Porters steer and lean on a bar round the back of a hospital robot, with up to 300 N straight down on its middle. It is carried by two spigots, 10.5 x 30.5 mm and 36 mm long, that point backward and 15 degrees upward with their centres 416 mm apart; each has an M4 thread in its lower side, 12 mm from its shoulder. Measured from the point midway between the shoulders, the axis of the robot's round tower, 193 mm in radius, lies 13 mm further back. A gloved hand needs 35 mm between tower and bar at the middle, and the bar must stay within 290 mm of the tower's axis so that it doesn't strike walls before the base does. It is wiped with disinfectant daily, and we build 200 robots a year.

A flat tube suits a load that comes from above: its tall side resists the bending while it stays slim beside the tower. I use 15 x 35 mm in 6063-T6 with a 2 mm wall, which slips over the spigots with 0.25 mm all round.

Each leg takes 150 N. At the spigot's tip, 231 mm from the grip, bending gives 150 x 231 / 1,270 = 27 MPa, and twist adds less than 20 MPa of shear. Both are low for this alloy.

The bar is rolled in one plane, which the spigots tilt. From each end it runs straight for 38 mm, bends 35 degrees on a 208 mm radius, runs straight for 40 mm, and closes in a grip of 180 mm radius. Such wide bends don't crease a thin tube. The grip clears the tower by 41 mm at the middle and reaches 256 mm from its axis.

One 4.5 mm hole under each end takes the screw, out of sight. Powder coat stands the daily wiping.

The part in CadQuery (millimetres):

```python
"""Handle bar. Its middle plane is z = 0 and y runs along the spigots; the origin lies 24 mm in front of the point midway between their shoulders."""

import math
import cadquery as cq

BAR_R = 208
BAR_T = 15
BAR_H = 35
BAR_WALL = 2
BAR_CORNER = 5
BAR_START = 24
BAR_LEG = 38
BAR_TURN, BAR_GRIP_R = 35, 180  # the grip stands 41 off the tower

BAR_SCREWS = [(-BAR_R, BAR_START + 12), (BAR_R, BAR_START + 12)]


def bar_path():
    cos, sin = math.cos(math.radians(BAR_TURN)), math.sin(math.radians(BAR_TURN))
    leg_end = BAR_START + BAR_LEG
    grip_centre = leg_end + (BAR_R - BAR_GRIP_R) / sin
    x1, y1 = BAR_R * cos, leg_end + BAR_R * sin
    x2, y2 = BAR_GRIP_R * cos, grip_centre + BAR_GRIP_R * sin
    return (
        cq.Workplane("XY")
        .moveTo(BAR_R, BAR_START)
        .lineTo(BAR_R, leg_end)
        .tangentArcPoint((x1, y1), relative=False)
        .lineTo(x2, y2)
        .tangentArcPoint((-x2, y2), relative=False)
        .lineTo(-x1, y1)
        .tangentArcPoint((-BAR_R, leg_end), relative=False)
        .lineTo(-BAR_R, BAR_START)
    )


def swept_bar(width, height, corner):
    """A solid bar of rounded rectangular section along the path."""
    section = cq.Sketch().rect(width, height).vertices().fillet(corner)
    return cq.Workplane("XZ", origin=(BAR_R, BAR_START, 0)).placeSketch(section).sweep(bar_path())


screw_holes = (
    cq.Workplane("XY", origin=(0, 0, -BAR_H / 2))
    .pushPoints(BAR_SCREWS)
    .circle(4.5 / 2)
    .extrude(4, both=True)
)

bar = (
    swept_bar(BAR_T, BAR_H, BAR_CORNER)
    .cut(swept_bar(BAR_T - 2 * BAR_WALL, BAR_H - 2 * BAR_WALL, BAR_CORNER - BAR_WALL))
    .cut(screw_holes)
)

result = bar
```
